An engine's starter drives through a short countershaft that needs one bearing. The bearing sits in the engine plate, 4 mm thick, in a reamed 14 mm hole.

Heights are from the plate's upper face. The shaft is 9.93 mm and hardened. A gear wheel's hub faces the bearing at −5.2 and a pinion's end at +12; between them they keep the shaft in place, so it needs a little end play. Gear forces act outside the bearing: 373 N at height 17 and 100 N at −12.

It turns at up to 3,200 rpm, but only for the few seconds of a start, and stands still in flight, warm and shaken. Nobody will oil it regularly. One per engine, 360 a year.

The shaft is loaded on both sides of a thin plate, so the bearing must resist tilting. Length matters most, and I use nearly all there is: from −5 to +11.8, or 16.8 mm, with 0.2 mm of play at each end.

Taking the two gear forces at their worst, tilt and direct load together press about 16 MPa at the bore's edge. Phosphor bronze carries that on a hardened shaft for a few seconds with little oil, and the load falls as the speed climbs to 1.7 m/s. A ball bearing would have to stand still under vibration for whole flights, which dents its races.

The bore is 10 mm, 0.07 mm over the shaft; pressing the bush in closes it by about 0.03 mm at the neck, which leaves about 0.04 mm there for the shaft to turn in. The neck is 14.06 mm, a 0.06 mm press in the plate, with a taper at its end to start it. Four millimetres of plate alone would hold it poorly against tilt, so a 20 mm shoulder bears on the upper face.

It is turned and reamed in one chucking, which keeps bore, neck and shoulder true to each other.

CAD program (build123d, mm):

```python
"""Countershaft bush. The engine plate's upper face, the datum for heights, is at z = 75 (FEET_Z)."""

from build123d import *

CLAMP_H = 47
SEAT_T = 4
BUFFER_H = 20
ENGINE_PLATE_T = 4
BUFFER_Z = CLAMP_H + SEAT_T
ENGINE_PLATE_Z = BUFFER_Z + BUFFER_H
FEET_Z = ENGINE_PLATE_Z + ENGINE_PLATE_T
PRESS = 0.06
GEAR_Z = 88
BUSH_D = 14
COUNTER_D = 10


def turned(points, mode=Mode.ADD):
    """Revolves a section of (radius, z) about Z."""
    revolve(Face(Wire.make_polygon([(r, 0, z) for r, z in points])), Axis.Z, mode=mode)


BUSH_SECTION = [(COUNTER_D / 2, ENGINE_PLATE_Z - 1), (BUSH_D / 2 - 0.3, ENGINE_PLATE_Z - 1), ((BUSH_D + PRESS) / 2, ENGINE_PLATE_Z), ((BUSH_D + PRESS) / 2, FEET_Z),
                (10, FEET_Z), (10, GEAR_Z - 1.2), (COUNTER_D / 2, GEAR_Z - 1.2)]

with BuildPart() as bush:
    turned(BUSH_SECTION)

result = bush.part
```
